Design the nut that runs on an M4 x 0.7 hardened stainless screw and pulls a prosthetic finger shut. Datum: the screw's axis and the nut's centre plane.

Two flat steel links, one on each side, hang on the nut and swing about a cross axis through the screw's axis. They have 2.5 mm holes and run from 3.6 to 4.8 mm off the centre plane. Outside them the housing has a groove on each side, 2.6 mm high and 11.8 mm across from floor to floor, to guide the nut and stop it turning. The slot between the grooves is 9.8 mm wide, with a roof 3.05 mm above the axis.

The links pull with 149 N in use and 710 N together in a knock. Travel is 8.2 mm, in grease, with no seals against dust. 800 needed per year.

Phosphor bronze runs well on hardened steel and makes the nut the part that wears. The shape is a cross: a 7 mm barrel, 7 mm long, lying across the screw, with a trunnion on each end. So barrel and trunnions are turned in one chucking, and the thread is tapped across in a jig.

The trunnions are 2.47 mm thick and 11.6 mm over their ends. Each carries a link and still reaches 0.9 mm into the groove. In a knock a link pulls with 355 N, 0.7 mm from the barrel: 355 x 0.7 / 1.48 mm³ = 170 MPa in bending.

A flat, 3 mm above the axis, passes under the roof with 0.05 mm to spare and leaves 1 mm over the thread. As the barrel is round, the thread is 5.7 to 7 mm long, at least eight turns. The barrel's ends leave 1.5 mm between thread and trunnion.

CAD program (CadQuery, mm):

```python
"""Drive nut."""

import cadquery as cq

RUN = 0.03
LUG_WIDTH = 7
SCREW_D = 4
NUT_D, NUT_FLAT, TRUNNION_D, NUT_SPAN = 7, 3, 2.5, 11.6

nut = (
    cq.Workplane("XZ")
    .circle(NUT_D / 2)
    .extrude(LUG_WIDTH / 2, both=True)
    .union(cq.Workplane("XZ").circle((TRUNNION_D - RUN) / 2).extrude(NUT_SPAN / 2, both=True))
)

# slides under the housing's roof
nut = nut.cut(
    cq.Workplane("XY", origin=(0, 0, NUT_FLAT)).rect(NUT_D, LUG_WIDTH).extrude(NUT_D - NUT_FLAT)
)
nut = nut.cut(cq.Workplane("YZ").circle(SCREW_D / 2).extrude((NUT_D + 1) / 2, both=True))

result = nut
```
